Six arm ends on a sewer crawler are kept on their shafts by an M5 screw in the shaft's end. This part goes under that screw's head, and one design should serve all six places.

- Four places: a 10 mm journal that stands slightly proud of the arm, which must keep swinging freely.
- Two places: a 15 mm shaft that ends 0.4 mm below the arm's face. Here the arm must be clamped. Its eye is 15.1 mm wide, with eight small teeth pointing inward.
- It takes the screw's clamping force and sideways knocks.
- Sewage, grit and washing.
- 900 a year.

The two clamped places decide the size. A standard large M5 washer is 15 mm across and would not reach over the rim of a 15.1 mm eye. At 17 mm this one bears on the rim as well as on the eight teeth.

It also has to span the 0.4 mm gap over the shaft's end without dishing under the screw, so it is 3 mm thick. On the 10 mm journals the same piece seats on the journal's end and leaves the arm its play.

It is turned and drilled on the bar from 316 stainless, then tumbled and passivated. The bore is the normal 5.5 mm clearance for M5. A 1 mm chamfer on the outer edge takes off the corner that a hand or a rag would meet.

The part in build123d (millimetres):

```python
"""Pivot washer."""

from build123d import *

CLEAR = {1.6: 1.8, 2: 2.4, 2.5: 2.9, 3: 3.4, 4: 4.5, 5: 5.5, 6: 6.6, 8: 9}


def turn(*profile, mode=Mode.ADD):
    """Revolves (diameter, z) corners about z. A third number chamfers that corner, or rounds it if negative."""
    with BuildSketch(Plane.XZ) as section:
        with BuildLine():
            Polyline(*[(p[0] / 2, p[1]) for p in profile], close=True)
        make_face()
        for d, z, size in (p for p in profile if len(p) == 3):
            corner = section.vertices().sort_by_distance((d / 2, z, 0))[0]
            chamfer(corner, size) if size > 0 else fillet(corner, -size)
    revolve(section.sketch, Axis.Z, mode=mode)


with BuildPart() as washer:
    turn((CLEAR[5], 0), (17, 0), (17, 3, 1), (CLEAR[5], 3))

result = washer.part
```
